Demineralised cooling water runs above a live transformer, and this part must catch any leak and lead it to a drain; up to 3 L can still run out once the valves have shut. From the transformer's centre, the water joints inside the cabinet reach 496 mm forward, 630 mm back and 91 mm to each side; four posts carry the part at 400 mm forward and back and 113 mm to each side, and a drain tube of 25 mm leaves downward 501 mm back and 120 mm to the right. Live copper stands 162 mm out on both sides and 78 mm above the posts' tops, steel posts stand 510 mm forward and 700 mm back, and 200 a year are needed.

Every joint has to lie over the tray, yet live copper limits its width and height. I make it 290 mm wide and 1,186 mm long. That reaches about 50 mm past the joints at each side and keeps 17 mm from the copper beside it. Sides 40 mm high leave 38 mm to the copper above.

The tray holds 287 x 1,186 x 38.5 mm = 13 L, well over the 3 L that can follow a leak. Full, water and sheet weigh 11 + 4.4 = 15.4 kg, or 151 N, per metre. Over 800 mm that is at most 12 N m, and the folded section of about 1,450 mm3 sees 8 MPa.

Stainless 304 doesn't rust in demineralised water. The sheet is 1.5 mm thick, laser cut with a 25.1 mm hole for the drain tube, and folded twice into a channel. The open ends are closed by separate welded plates, so no corners need folding.

The part in build123d (millimetres):

```python
"""Drip tray. Lies under every water joint in the cabinet. It holds 13 l; the circuit between the shut valves holds 3.

x runs to the right, y to the back and z up; the transformer's centre is at x = 0, y = 880, and the posts' tops are at z = 0.
"""

from build123d import *

SKIN_T = 1.5
TRAY_W = 290
TRAY_YS = (374, 1560)
TRAY_H = 40
DRAIN = (120, 1381)
NIPPLE_D = 25
UP = (Align.CENTER, Align.CENTER, Align.MIN)
CUT = Mode.SUBTRACT


def boss(d, z0, z1, points=((0, 0),), mode=Mode.ADD):
    with Locations(*[(x, y, min(z0, z1)) for x, y in points]):
        Cylinder(d / 2, abs(z1 - z0), align=UP, mode=mode)


def bent_strip(plane, path, width, t):
    """Strip bent along the middle line path, with an inside radius of one thickness."""
    with BuildSketch(plane) as edge_on:
        with BuildLine():
            FilletPolyline(*path, radius=1.5 * t)
        trace(line_width=t)
    extrude(edge_on.sketch, amount=width / 2, both=True)


side, mid = (TRAY_W - SKIN_T) / 2, SKIN_T / 2
with BuildPart() as tray:
    bent_strip(Plane.XZ.offset(-sum(TRAY_YS) / 2), [(-side, TRAY_H), (-side, mid), (side, mid), (side, TRAY_H)], TRAY_YS[1] - TRAY_YS[0], SKIN_T)
    boss(NIPPLE_D + 0.1, 0, SKIN_T, [DRAIN], CUT)

result = tray.part
```
